Filled trays leave a packing cell through a tunnel that keeps arms away from the machinery, and this part is its see-through side. Two steel hoops, 10 mm thick, carry it. With the first hoop's middle as zero, the second is at 735 mm, the cell's end pane is at -55 mm, and conveyor lugs sweep as far as -111 mm. The tunnel's open end must be at least 850 mm from those lugs. Each hoop has M6 threads 25 and 553 mm above the tunnel's floor, and the roof rests at 593 mm. People may lean on it, and the hall's temperature can vary by 30 °C. The builder needs 24 a year.

The wall must be clear and must not shatter when someone leans on it, so I choose 5 mm polycarbonate, cut flat on a router.

It runs from -53 to +750 mm. The start leaves 2 mm to the cell's pane, and the end is 750 + 111 = 861 mm from the lugs, past the 850 mm that is asked. Its 591 mm height fills the side from the floor to 2 mm below the roof.

Polycarbonate grows about 0.065 mm per metre and degree. Over 735 mm and 30 °C that is 1.4 mm, more than tight holes would allow. The four holes are therefore 8 mm for M6 screws, which gives 2 mm of play between the hoops. Upward, a wall of the full 593 mm would grow by 1.2 mm and push the roof up, so I leave 2 mm free above its top edge. The corners are rounded to 8 mm, since they stand where people pass.

CAD program (CadQuery, mm):

```python
"""Outfeed tunnel wall, lying flat. x runs out of the cell, with the first hoop's middle at 6740; y runs up, with the tunnel's floor at 562."""

import cadquery as cq


def grid(xs, ys):
    return [(x, y) for x in xs for y in ys]


DECK = 900
BRACKET_Z = (200, 760)
PLATE_T = 12
TABLE_TOP = BRACKET_Z[1] + PLATE_T
TALLEST_CASE = 400
TRACK_TOP = 690
PRODUCT_SIDE = (30, 100, 3)
PRODUCT_SIDE_Z = 820
PRODUCT_GAP = 276
OUTFEED_SHIFT = (8190, 0, TRACK_TOP - DECK)
OUTFEED_Z = TABLE_TOP + OUTFEED_SHIFT[2]
TUNNELS = {  # its ends; its hoops; half its width inside; floor and ceiling
    "Infeed": ((-18, 850), (160, 810), PRODUCT_GAP / 2, (PRODUCT_SIDE_Z + PRODUCT_SIDE[1] / 2, 1010)),
    "Outfeed": ((6687, 7490), (6740, 7475), 310, (OUTFEED_Z, TRACK_TOP + TALLEST_CASE + 40))}
HOOP_W = 25
PANE_T = 5
ROOF_PLAY = 2  # under the roof, as the wall grows by 1.2 in a warm hall


def wall_screws(kind):
    floor, ceiling = TUNNELS[kind][3]
    return (floor + 25, ceiling - 15)


kind = "Outfeed"

ends, hoops, _, (floor, ceiling) = TUNNELS[kind]

result = (
    cq.Workplane("XY")
    .moveTo(ends[0], floor)
    .rect(ends[1] - ends[0], ceiling + HOOP_W - ROOF_PLAY - floor, centered=False)
    .extrude(PANE_T)
    .edges("|Z")
    .fillet(8)
    .faces(">Z")
    .workplane(origin=(0, 0, 0))
    .pushPoints(grid(hoops, wall_screws(kind)))
    .hole(8)
)
```
